- The hard inside of a small mecanum roller: it turns on a fixed pin and carries a soft tread.
- Datum: the roller's centre, on its axis.
- Pin: steel, 2 mm across, runs right through.
- Side walls of the wheel: at ±12 along the axis; they stop the roller endways.
- Tread: TPE, moulded over this piece without glue, 23 mm long, 11.4 across at the waist and 8.9 at the ends. It must not rub on the walls.
- Load and speed: up to 7.4 N anywhere along the tread; about 1,500 rpm when the car runs sideways.
- Runs dry, indoors, with some dust.
- 720,000 a year.

Polypropylene suits both neighbours: TPE grades made for it bond to it in the mould, and it runs dry on a steel pin. At 720,000 a year it comes from a 16-cavity injection tool, so the shape has to draw simply.

Two tapered core pins meet at the waist. The bore is therefore narrowest there, 2.2 mm, and opens to about 2.4 at the ends. The outside tapers the same way, from 6.8 mm to 5.8, and the parting line and gate lie at the waist, where the tread hides them. The wall is 2.3 mm at the waist and about 1.7 near the ends.

The core is 23.6 mm long and so stands 0.3 proud of the tread at each end. Hard plastic meets the wheel's walls there, not soft TPE, with 0.2 mm free on each side. The bore's mouths are chamfered by 0.3, to find the pin.

CAD program (build123d, mm):

```python
"""Roller core."""

from math import radians, tan
from build123d import *

PIN_DRAFT = 0.55
RUN = 0.2
ROLLER_L = 23
CORE_R, CORE_END_R, CORE_PROUD = 3.4, 2.9, 0.3
ROLLER_PIN_D = 2
LEAD_IN = 0.3


def turned(*points):
    """An outline of (radius, z), to revolve about z."""
    with BuildSketch(Plane.XZ) as outline:
        Polygon(*points, align=None)
    return outline.sketch


def core_outline():
    end = ROLLER_L / 2 + CORE_PROUD
    return turned((0, -end), (CORE_END_R, -end), (CORE_R, 0), (CORE_END_R, end), (0, end))


end, waist = ROLLER_L / 2 + CORE_PROUD, (ROLLER_PIN_D + RUN) / 2
mouth = waist + (end - LEAD_IN) * tan(radians(PIN_DRAFT))
bore = [(mouth, end - LEAD_IN), (mouth + LEAD_IN, end), (0, end)]
with BuildPart() as core:
    revolve(core_outline(), Axis.Z)
    revolve(turned(*((r, -z) for r, z in reversed(bore)), (waist, 0), *bore), Axis.Z, mode=Mode.SUBTRACT)

result = core.part
```
